Two of these carry the fast brush under a pool robot, one at each end: 60,000 a year. The same piece must fit both ends.

Datum: the brush's axis, at the middle of the bearing; y up, z along the brush.
- **Chassis:** a flat shelf at y 37.6. Two 4.2 mm thread-forming screws go up into it at x 14, z ±6.5. On that side the shelf is flat to 20.2 mm from the axis, where a 6 mm round leads into the chassis wall. Outboard there is room to z 16.5.
- **Journals:** one end of the brush has a journal that tapers outward from 13.7 to 13.2 mm. The other's grows outward from 13.2 to 13.7. Both are acetal.
- **Shoulders:** 16 mm across, 12.3 mm inboard of the datum at one end and 12.45 at the other; they locate the brush endways.

The brush turns at 100 rpm in sandy pool water, ungreased. Its gear loads the nearer holder with about 46 N across the axis.

The holder is its own bearing, moulded in unfilled PBT. Acetal runs on steel in water without grease, but both journals are acetal too, and acetal on acetal wears many times faster. PBT runs well on acetal and easily bears the stress below; the mould is cut for its shrinkage.

The mould parts across the middle of the bore. The bore therefore opens from 13.7 mm there to 13.95 at both ends. That suits both journals: each keeps just under 0.3 mm of play at its closest, whichever way it tapers. The bearing is 24 mm long, and the two shoulders together leave the brush 0.75 mm of end play (0.3 + 0.45).

A 20 mm barrel hangs from the foot on two upright walls, 3 mm thick and 11 mm apart between their middles. With 46 N at the axis they bend at under 3 MPa (46 x 35 / 620 mm³). A rib in the middle braces foot and barrel.

Both screws sit on one side, in a foot 3 mm thick. There the screwdriver passes beside the barrel. The foot ends 19.5 mm from the axis, clear of the chassis wall. A slide forms it and its holes.

CAD program (CadQuery, mm):

```python
"""Brush holder, in unfilled PBT, as both journals are acetal. Drawn with z along the brush and y up."""

from math import radians, sin
import cadquery as cq

DRAFT = 0.6
SIDES = (-1, 1)
SCREW_HOLE = 4.5
LARGE_Z = 68
MODULE = 1.5
PINION_TEETH = 17
RING_TEETH = 68
RING_CENTRES = MODULE * (RING_TEETH - PINION_TEETH) / 2
SCRUB_ANGLE = 248.5
SCRUB_Z = LARGE_Z + RING_CENTRES * sin(radians(SCRUB_ANGLE))
STEM_D = 14
HOLDER_HALF = 12
HOLDER_BORE = 13.7
HOLDER_SCREW = (14, 6.5)
SHELF_Z = 70


top, (x, z) = SHELF_Z - SCRUB_Z, HOLDER_SCREW

boss = cq.Workplane("XY").circle((STEM_D + 6) / 2).extrude(HOLDER_HALF, both=True, taper=1)

ribs = (
    cq.Workplane("XY")
    .pushPoints([(s * 5.5, (8 + top - 1) / 2) for s in SIDES])
    .rect(3, top - 1 - 8)
    .extrude(HOLDER_HALF, both=True, taper=DRAFT)
)

# The shelf is drafted on its ends and underside, and flat on top
shelf = (
    cq.Workplane("XY")
    .center((x + 5.5 - 7.5) / 2, top - 1)
    .rect(x + 5.5 + 7.5, 4)
    .extrude(HOLDER_HALF, both=True, taper=DRAFT)
    .cut(cq.Workplane("XY").box(60, 2, 40).translate((10, top + 1, 0)))
)

web = (
    cq.Workplane("XY")
    .polyline([(-5, 7), (8, 5), (x + 5, top - 2), (-5, top - 2)])
    .close()
    .extrude(1.3, both=True)
)

bore = cq.Workplane("XY").circle(HOLDER_BORE / 2).extrude(HOLDER_HALF, both=True, taper=-DRAFT)

holder_holes = (
    cq.Workplane("XZ", origin=(0, top, 0))
    .pushPoints([(x, s * z) for s in SIDES])
    .circle(SCREW_HOLE / 2)
    .extrude(3)
)

holder = boss.union(ribs).union(shelf).union(web).cut(bore).cut(holder_holes)

result = holder
```
